- Lifting propeller for a quadcopter, 13-inch class, turning anticlockwise seen from above.
- 45 N of thrust at 9,000 rpm. Torque up to 1.5 N m for seconds.
- Datum: the motor's seat, z up along the shaft.
- The seat is a grooved face 18 mm across at z = 0. The shaft is 6 mm.
- A steel collar with a foot 13 mm across and 1.5 mm thick presses down at z = 12.5, with 1.8 kN.
- The next propeller's axis is 390 mm away.
- Changed often in the field, and exposed to grass and grit.
- 3,000 a year, besides spares.

Three blades of 165 mm radius make the 13-inch disc and leave 60 mm to the next one. Pitch is about 10 inches at mid-blade and eases to 8.4 at the tip, and the chord is widest, 29 mm, at a quarter of the radius.

A blade weighs about 9 g with its centre near 71 mm, so at 9,000 rpm it pulls with 0.0093 × 0.071 × 942² = 590 N. Near the hub it has 72 mm², or 8 MPa. PA6-GF30 carries that with the bending on top, and takes knocks.

Injection moulding gives the twisted shape in one shot. Both blade edges keep a 0.6 mm land where the mould parts, and the parting line climbs round the hub with each root. The hub tapers 0.3 mm towards both ends.

The hub is 21 mm across and 14 mm high, with a 6.1 mm bore and a recess for the collar's foot. Three pockets cored from below keep its walls near 2.4 mm, with solid webs running to the blades. Each root swells into the hub.

The part in build123d (millimetres):

```python
"""Propeller CCW."""

import functools
import math
from build123d import *

PROP_R, BLADES, TIP_R = 165, 3, 7
PROP_HUB_D, PROP_HUB_H, PROP_BORE, HUB_DRAFT, HUB_EDGE_R = 21, 14, 6.1, 0.3, 0.8
ROOT_ARC, ROOT_LOW, ROOT_HIGH = 43, 1.8, 11.6  # where the mould parts on the hub
CAMBER, EDGE_LAND = 0.035, 0.6
BLADE_ROWS = [  # radius; leading edge y, z; trailing edge y, z; thickness
    (6, 6.8, 11.2, -6.7, 1.9, 5.6),
    (18, 9.6, 13.2, -8.7, 1.3, 5.4),
    (30, 11.9, 14.6, -10.6, 0.8, 4.8),
    (43, 13, 15.2, -11.8, 0.6, 4.3),
    (57, 13.1, 14.8, -11.7, 0.8, 3.8),
    (73, 12.6, 13.5, -10.7, 1.5, 3.4),
    (91, 11.5, 11.7, -9.2, 2.4, 2.9),
    (110, 10.1, 10, -7.8, 3.3, 2.5),
    (129, 8.5, 8.5, -6.3, 4, 2.1),
    (148, 6.8, 7.4, -4.9, 4.5, 1.7),
    (PROP_R, 5.2, 6.7, -4, 4.8, 1.3),
]
ROOT_ROWS = [(7, 5.5, 10, -6.4, 2.3, 11), (12, 7.2, 11.7, -7.2, 2, 6.9), (19, 9, 12.9, -8.2, 1.7, 4.6)]  # the swelling that blends a blade into the hub
HUB_POCKET_R, HUB_POCKET_W, HUB_POCKET_ARC, HUB_POCKET_H = 6.7, 2.6, 70, 9.5  # cored from below, between the blades: a web runs to each root
COLLAR_D = 13
COLLAR_SUNK = 1.5


def polar(radius, angle):
    return radius * math.cos(math.radians(angle)), radius * math.sin(math.radians(angle))


def half_section(points):
    """A face through (radius, z), to be revolved about z."""
    with BuildSketch(Plane.XZ) as face:
        Polygon(*points, align=None)
    return face.sketch


def camber_point(row, s):
    """(y, z) on the middle line of a blade's section, from the leading edge (s = 0) to the trailing edge (1)."""
    _, y0, z0, y1, z1, _ = row
    return y0 + (y1 - y0) * s, z0 + (z1 - z0) * s + CAMBER * (y0 - y1) * 4 * s * (1 - s)


def blade_section(row):
    """An aerofoil with a small land at both edges, where the mould parts."""
    steps = (0, 0.04, 0.14, 0.33, 0.55, 0.78, 1)
    half = [EDGE_LAND / 2 + (row[5] - EDGE_LAND) * 1.3 * math.sqrt(s) * (1 - s) for s in steps]
    middle = [camber_point(row, s) for s in steps]
    upper, lower = ([Vector(row[0], y, z + side * h) for (y, z), h in zip(middle, half)] for side in (1, -1))
    knots = [s ** 0.75 for s in steps]
    return Face(Wire([
        Edge.make_spline(upper, parameters=knots), Edge.make_line(upper[-1], lower[-1]),
        Edge.make_spline(lower, parameters=knots), Edge.make_line(lower[0], upper[0]),
    ]))


@functools.cache
def blade():
    lead = BLADE_ROWS[-1][1]
    with BuildPart() as solid:
        loft([blade_section(row) for row in BLADE_ROWS])
    with BuildPart() as trimmed:
        add(solid.part)
        with BuildSketch():  # the leading corner of the tip is round
            with Locations((PROP_R - TIP_R - 1.5, lead - TIP_R - 0.5)):
                Rectangle(2 * TIP_R, 2 * TIP_R, align=(Align.MIN, Align.MIN))
                Circle(TIP_R + 1.55, mode=Mode.SUBTRACT)
        extrude(amount=PROP_HUB_H, mode=Mode.SUBTRACT)
    return trimmed.part


def hub_line(radius, low, high):
    """A ring that climbs from low to high along each blade's root and falls between the blades."""
    pitch, edges = 360 / BLADES, []
    for k in range(BLADES):
        for a0, z0, a1, z1 in ((-ROOT_ARC, low, ROOT_ARC, high), (ROOT_ARC, high, pitch - ROOT_ARC, low)):
            edges.append(Edge.make_spline([Vector(*polar(radius, k * pitch + a0 + (a1 - a0) * i / 8), z0 + (z1 - z0) * i / 8) for i in range(9)], parameters=list(range(9))))
    return Wire(edges)


@functools.cache
def make_propeller_ccw():
    end = PROP_HUB_D / 2 - HUB_DRAFT
    floor = PROP_HUB_H - COLLAR_SUNK
    with BuildPart() as prop:
        add(Solid.make_loft([hub_line(end, 0, 0), hub_line(PROP_HUB_D / 2, ROOT_LOW, ROOT_HIGH), hub_line(end, PROP_HUB_H, PROP_HUB_H)], ruled=True))
        with BuildSketch(Plane.XZ):  # the hub's top edge is rounded
            with Locations((end - HUB_EDGE_R + 0.15, PROP_HUB_H - HUB_EDGE_R + 0.02)):
                Rectangle(2 * HUB_EDGE_R, 2 * HUB_EDGE_R, align=(Align.MIN, Align.MIN))
                Circle(HUB_EDGE_R, mode=Mode.SUBTRACT)
        revolve(axis=Axis.Z, mode=Mode.SUBTRACT)
        with PolarLocations(0, BLADES):
            add(blade())
            add(loft([blade_section(row) for row in ROOT_ROWS], mode=Mode.PRIVATE))
        bore = [(0, 0), (PROP_BORE / 2, 0), (PROP_BORE / 2, floor), (COLLAR_D / 2 + 0.1, floor), (COLLAR_D / 2 + 0.15, PROP_HUB_H), (0, PROP_HUB_H)]
        revolve(half_section(bore), Axis.Z, mode=Mode.SUBTRACT)
        with BuildSketch():
            with PolarLocations(0, BLADES, start_angle=180 / BLADES):
                SlotArc(CenterArc((0, 0), HUB_POCKET_R, -HUB_POCKET_ARC / 2, HUB_POCKET_ARC, mode=Mode.PRIVATE), HUB_POCKET_W)
        extrude(amount=HUB_POCKET_H, taper=1, mode=Mode.SUBTRACT)
    return prop.part


result = make_propeller_ccw()
```
